Job: cover and spread the light of one nose lamp on a toy drone, 100,000 a year. Datum: craft centre, nose -y, left side +x, ground z 0, mm.

It lies in a curved seat in the ABS bonnet, 0.6 under the skin. The seat starts at y -49.9, where it is 2.9 wide round x 17. It widens to 4.0 round x 15.1 at y -58, and ends at z 29.8 in a sunk front face. The skin along it falls from about z 36 at the rear through 35.5 at y -58 to 31 at y -63.5. A white 3 mm LED shines up through a 2.2 hole at (15.6, -55.5). Expect knocks in crashes. It is fitted from above, and no fastening may show.

A lens on the nose takes the knocks, so I choose polycarbonate: it passes light, is tough, and can be cemented to ABS. A clear strip with parallel faces would let the beam through unspread, so the grade must be a milky, light-diffusing one. It is injection moulded.

The outline follows the seat with about 0.1 of gap at the sides and rear, so the seat itself places it. It is a narrow strip, 2.7 wide at the rear and 3.8 at y -58, and its lower end is cut level at z 29.8, where the seat ends.

The underside follows the seat's floor. The strip is 1.05 thick and so stands 0.45 proud of the bonnet. It covers the LED's hole with about half a millimetre to spare on each side, which leaves a land for the cement. All edges run straight up, so the strip drops in from above.

The model, in CadQuery:

```python
"""Left headlight."""

import math
import cadquery as cq

SEAM = 25  # height of the joint between the shells
PLAN = [(0, -67), (9, -66.6), (16.3, -65), (19.9, -61), (21.6, -53), (23, -42), (24.2, -28), (24.5, -13), (24.2, 3), (23, 19), (20.8, 31), (16.8, 40.7), (9.3, 45.7), (0, 47)]
BACK = [(SEAM, -67, 47, 24.5), (28, -66.2, 46.7, 24.3), (31, -64.8, 46, 23.9), (33.5, -62.8, 45, 23.1), (35.5, -60.2, 43.5, 21.7), (36.8, -55.8, 41, 19.5), (37.6, -50, 38, 16.2), (38, -44, 34, 12)]
RECESS, PANEL = 0.6, 1.05  # depth of the strip's seat, and the strip's thickness
STRIP = [(11.3, -68), (11.5, -64), (13.2, -58), (15.6, -50), (18.3, -50), (17, -58), (15.8, -63), (15.4, -68)]  # headlight
MASK_Z = 29.8


def sunk(grid, depth):
    """A grid of points on a skin, each moved by depth along the skin's normal."""

    def run(a, p, b):
        return b - a if p in (a, b) else (p - a).normalized() + (b - p).normalized()

    def normal(i, j):
        row = grid[i]
        around = run(row[j - 1], row[j], row[(j + 1) % len(row)])
        across = run(grid[max(i - 1, 0)][j], row[j], grid[min(i + 1, len(grid) - 1)][j])
        return around.cross(across).normalized()

    return [[p + normal(i, j) * depth for j, p in enumerate(row)] for i, row in enumerate(grid)]


def hull(depth):
    """The fuselage above the seam, lofted through its waterlines; depth: so far under its skin."""
    ring = PLAN + [(-x, y) for x, y in PLAN[-2:0:-1]]
    _, nose, tail, half = BACK[0]
    grid = [[cq.Vector(x * w / half, a + (y - nose) * (b - a) / (tail - nose), z) for x, y in ring] for z, a, b, w in BACK]
    grid = sunk(grid, -depth)
    grid[0] = [cq.Vector(p.x, p.y, SEAM - depth / 2) for p in grid[0]]
    grid[-1] = [cq.Vector(p.x, p.y, BACK[-1][0] - depth) for p in grid[-1]]
    steps = [0]
    for p, q in zip(ring, ring[1:] + ring[:1]):
        steps.append(steps[-1] + math.dist(p, q))
    wires = [cq.Wire.assembleEdges([cq.Edge.makeSpline(row, periodic=True, parameters=steps)]) for row in grid]
    return cq.Workplane(obj=cq.Solid.makeLoft(wires))


panel = (
    cq.Workplane("XY", origin=(0, 0, MASK_Z))
    .moveTo(*STRIP[0])
    .spline(STRIP[1:4], includeCurrent=True)
    .lineTo(*STRIP[4])
    .spline(STRIP[5:], includeCurrent=True)
    .close()
    .extrude(56 - MASK_Z)
    .intersect(hull(RECESS - PANEL))
    .cut(hull(RECESS))
)

result = panel
```
